A small linear actuator opens a heavy radiation shield by pushing a sliding plate. This part joins its rod to the plate.

1. Datum: the plate's flat underside. The rod's axis runs 14 mm below it, along the travel.
2. The rod is 10 mm in diameter, with an M5 thread 12 mm deep in its end.
3. The plate is 8 mm thick. Two countersunk M4 screws come down through it, 22 mm apart across the travel and 6 mm beyond the rod's end face.
4. A fixed base lies 27 mm below the datum, and the plate's rail carriages leave 90 mm between them. With the shield fully open, this part's back runs against a fixed stop: two 8 mm rubber bumpers at the rod's height, 11 mm to either side of its axis, their faces 12 mm beyond the rod's end face.
5. Force: up to 75 N, both ways.
6. Dry, indoors, a few dozen strokes a day.
7. 20 a year.

This is a block that takes push and pull 14 mm below its fixing. I mill it from 6061 and leave it bare, as it works dry and out of sight.

It is 34 mm wide, 12 mm thick and 24 mm high, which leaves 3 mm above the base. Two M4 threads, 10 mm deep in the top, take the plate's screws. At 75 N the offset gives 75 × 14 = 1,050 N mm. Prying over the 6 mm from screw line to edge, that is about 88 N a screw, which is little for M4.

The rod's end butts against one face, and an M5 screw through the block holds it. Its head sits in a counterbore 5.5 mm deep, so nothing stands out at the back, and the bumpers meet flat metal on either side of it. That leaves 6.5 mm of metal under the head, and a 16 mm screw enters the rod by 9.5 mm.

The model, in build123d:

```python
"""Lug."""

from build123d import *

UP = (0, 0, 1)
RIGHT = (1, 0, 0)
SIDES = (-1, 1)
PITCH = {3: 0.5, 4: 0.7, 5: 0.8, 6: 1, 8: 1.25}
CLEAR = {3: 3.4, 4: 4.5, 5: 5.5, 6: 6.6, 8: 9}
COUNTERBORE = {3: 6.5, 4: 8.5, 5: 10, 6: 11, 8: 15}
BASE_Z = 905
SHIELD_Z = 940
SLED_T = 8
RAM_Z = 13
ANCHOR_T = 12
LUG_SCREW_Y = 11
LUG_H = 24
HANGS = (Align.CENTER, Align.CENTER, Align.MAX)
CUT = Mode.SUBTRACT


def facing(points, way):
    return [Location(Plane(Vector(p), z_dir=way)) for p in points]


def box(x0, x1, y0, y1, z0, z1, r=0, along="z", mode=Mode.ADD):
    """A block between those faces; r rounds its four edges that run along that axis."""
    x, y, z = sorted((x0, x1)), sorted((y0, y1)), sorted((z0, z1))
    plane, u, v, w = {"z": (Plane.XY, x, y, z), "x": (Plane.YZ, y, z, x), "y": (Plane.ZX, z, x, y)}[along]
    with BuildSketch(plane.offset(w[0])) as outline:
        with Locations((sum(u) / 2, sum(v) / 2)):
            RectangleRounded(u[1] - u[0], v[1] - v[0], r) if r else Rectangle(u[1] - u[0], v[1] - v[0])
    extrude(outline.sketch, amount=w[1] - w[0], dir=plane.z_dir, mode=mode)


def drill(points, way, d, depth, lead_in=0):
    """Holes into the face that looks along way."""
    with Locations(*facing(points, way)):
        Cylinder(d / 2, depth, align=HANGS, mode=CUT)
        if lead_in:
            Cone(d / 2, d / 2 + lead_in, lead_in, align=HANGS, mode=CUT)


def tap(points, way, d, depth):
    """Blind threads, with the core hole three pitches deeper."""
    drill(points, way, d, depth)
    drill(points, way, round(d - PITCH[d], 1), depth + 3 * PITCH[d])


def counterbore(points, way, d, depth, sunk):
    drill(points, way, CLEAR[d], depth)
    drill(points, way, COUNTERBORE[d], sunk)


RAM_DROP = SHIELD_Z - SLED_T - BASE_Z - RAM_Z

with BuildPart() as lug:
    box(0, ANCHOR_T, -17, 17, -LUG_H, 0)
    tap([(ANCHOR_T / 2, s * LUG_SCREW_Y, 0) for s in SIDES], UP, 4, 10)
    counterbore([(ANCHOR_T, 0, -RAM_DROP)], RIGHT, 5, ANCHOR_T, 5.5)

result = lug.part
```
